An air shower's side box, 225 mm wide and 2125 mm high, has no frame, so its corner posts carry it. This post stands beside the entry door's hinges.

Depths run back from the front face, heights up from the foot.

- Door frame: 70 mm deep, against the doorway side. Its M5 nuts are 35 mm deep at heights 295, 795, 1425 and 1795, up to 2.5 mm out of place. The screws' heads are 8.5 mm wide and bear on washers 18 mm wide and 2 mm thick, inside the post.
- Covers: 4 mm thick, starting 71 mm deep, flush with the doorway side. M4 screws 90 mm deep, at 525 to 1605 every 180 mm, and at 1645 and 1911.
- Five cross strips, 1.2 mm thick, end in tongues 20 mm high and long at 32, 505, 1625, 1931 and 2093. The post sets their height.
- The outer wall laps behind the post.
- Door buffer: M6 stud, 87.1 mm from the doorway side at 1892. It takes 1.76 kN, which a channel behind it spreads to both corners.
- Wiped with isopropanol.
- 400 a year.

One folded sheet can be face, corner and cover ledge at once, so I bend the post from 1.2 mm DC01 and powder coat it after the box is welded.

The doorway side runs back flat, then steps in by 4 mm between about 56 and 70 mm of depth. The covers lie on the ledge behind that step, which ends 102 mm deep, and come flush. The step's bends have inside radii of 9 mm and the corners 2.5 mm, so a cloth can follow them. On the other side a 30 mm return laps over the outer wall.

The frame screws pass 10 mm holes: an M5 screw can then move 2.5 mm any way to find its nut. Nine 7.1 mm holes take threaded standoffs for the covers.

Five notches in the ledge's edge are 20.15 mm high. With 0.15 mm of play they set the strips' height without a jig.

A 6.6 mm hole passes the buffer's stud. The thin face only locates the buffer, and the channel behind takes the thrust.

CAD program (CadQuery, mm):

```python
"""Plain post."""

import math
import cadquery as cq

WIDTH, HEIGHT = 1240, 2180
DEPTH = 1000
ROOM_W = 790
ROOM_D = 860
BASE_H = 55
T_FRAME = 1.2
T_DOOR = 0.8
FRAME_R, JOGGLE_R = 2.5, 9  # inside radii of posts and door frames, easy to wipe
X_ROOM, Y_FACE, Y_ROOM = ROOM_W / 2, DEPTH / 2, ROOM_D / 2
BOX_W, BOX_H, FRAME_D = (WIDTH - ROOM_W) / 2, HEIGHT - BASE_H, (DEPTH - ROOM_D) / 2
CLEAR = {3: 3.4, 4: 4.5, 5: 5.5, 6: 6.6, 8: 9}
STANDOFF = {3: 4.2, 4: 7.1}
FLOAT_HOLE = 10
HEM = 4
LEDGE_W = 32
JOGGLE = 10
POST_RETURN = 30
SEAMS = (BASE_H + LEDGE_W, 560, 1680, 1986, HEIGHT - LEDGE_W)  # middles of the ledge strips
TONGUE, TONGUE_PLAY = 20, 0.15  # a tongue at each end of a strip sets its height in the post
COVER_GAP, SCREW_INSET = 1, 20
Y_SCREWS = Y_ROOM - SCREW_INSET
MIDDLE, UPPER = 1, 2
COVER_Z = [(a + b) / 2 for a, b in zip(SEAMS, SEAMS[1:4])]
COVER_H = [b - a - 2 * COVER_GAP for a, b in zip(SEAMS, SEAMS[1:4])]
SIDE_SCREWS = {MIDDLE: 7, UPPER: 2}
LEAF_W = 706
FRAME_SCREW_Z = (350, 850, 1480, 1850)
HINGE_T = 3
HINGE_PLAY = 0.5
HINGE_OUT = 9
X_HINGE = -(LEAF_W / 2 - T_DOOR + HINGE_T + HINGE_PLAY)
DOOR_SWING = 154  # the closer cushions the swing, and a rubber buffer on the post ends it
Z_CLOSER = 1947
CLOSER_D = 60
BUFFER_R = 12.5
X_BUFFER = round((CLOSER_D - HINGE_OUT + BUFFER_R + HINGE_OUT * math.cos(math.radians(DOOR_SWING))) / math.sin(math.radians(DOOR_SWING)) - X_HINGE, 1)


def folded(points, t):
    """Section of a sheet that lies to the left of a line through corner points; a corner's third number is its inside radius."""
    spots = [cq.Vector(p[0], p[1]) for p in points]
    ways = [(b - a).normalized() for a, b in zip(spots, spots[1:])]
    lefts = [cq.Vector(-way.y, way.x) for way in ways]
    near, far = [], []
    for i in range(1, len(points) - 1):
        before, after, radius = ways[i - 1], ways[i], points[i][2]
        turn = 1 if before.cross(after).z > 0 else -1
        r_near, r_far = (radius + t, radius) if turn > 0 else (radius, radius + t)
        inward = (after - before).normalized()
        centre = spots[i] + inward * (2 * r_near / (before + after).Length)
        spokes = [lefts[i - 1] * -turn, inward * -1, lefts[i] * -turn]
        near.append([centre + spoke * r_near for spoke in spokes])
        far.append([centre + spoke * r_far for spoke in spokes])

    def xy(p):
        return p.x, p.y

    section = cq.Workplane("XY").moveTo(*xy(spots[0]))
    for start, middle, end in near:
        section = section.lineTo(*xy(start)).threePointArc(xy(middle), xy(end))
    section = section.lineTo(*xy(spots[-1])).lineTo(*xy(spots[-1] + lefts[-1] * t))
    for start, middle, end in reversed(far):
        section = section.lineTo(*xy(end)).threePointArc(xy(middle), xy(start))
    return section.lineTo(*xy(spots[0] + lefts[0] * t)).close()


def holes(points, d, plane, origin=(0, 0, 0), reach=5):
    """Cutters for holes that reach so far to each side of a plane."""
    return cq.Workplane(plane, origin=origin).pushPoints(points).circle(d / 2).extrude(reach, both=True)


def side_screws(cover):
    """Heights of the screws along a side of a cover."""
    top = COVER_H[cover] / 2 + COVER_GAP - SCREW_INSET
    count = SIDE_SCREWS[cover]
    return [COVER_Z[cover] + top * (2 * k / (count - 1) - 1) for k in range(count)]


def post_section():
    """Face of a side box, with the return that takes the door frame and the joggled ledge that takes the covers."""
    step = FRAME_D - 2  # the ledge is flat from the door frame on
    return folded([(HEM, FRAME_D + LEDGE_W), (HEM, step, JOGGLE_R), (0, step - JOGGLE, JOGGLE_R), (0, 0, FRAME_R), (BOX_W, 0, FRAME_R), (BOX_W, POST_RETURN)], T_FRAME)


def post():
    frame_screws = [(FRAME_D / 2, z - BASE_H) for z in FRAME_SCREW_Z]
    cover_screws = [(Y_FACE - Y_SCREWS, z - BASE_H) for cover in SIDE_SCREWS for z in side_screws(cover)]
    notches = (
        cq.Workplane("YZ")
        .pushPoints([(FRAME_D + LEDGE_W, z - BASE_H) for z in SEAMS])
        .rect(2 * TONGUE, TONGUE + TONGUE_PLAY)
        .extrude(2 * HEM)
        .edges("|X")
        .fillet(0.5)
    )
    return (
        post_section()
        .extrude(BOX_H)
        .cut(holes(frame_screws, FLOAT_HOLE, "YZ"))
        .cut(holes(cover_screws, STANDOFF[4], "YZ", origin=(HEM, 0, 0)))
        .cut(notches)
    )


def on_post(*points):
    """Points of the elevation, measured from the post's inner foot."""
    return [(x - X_ROOM, z - BASE_H) for x, z in points]


result = post().cut(holes(on_post((X_BUFFER, Z_CLOSER)), CLEAR[6], "XZ")).mirror("XZ")
```
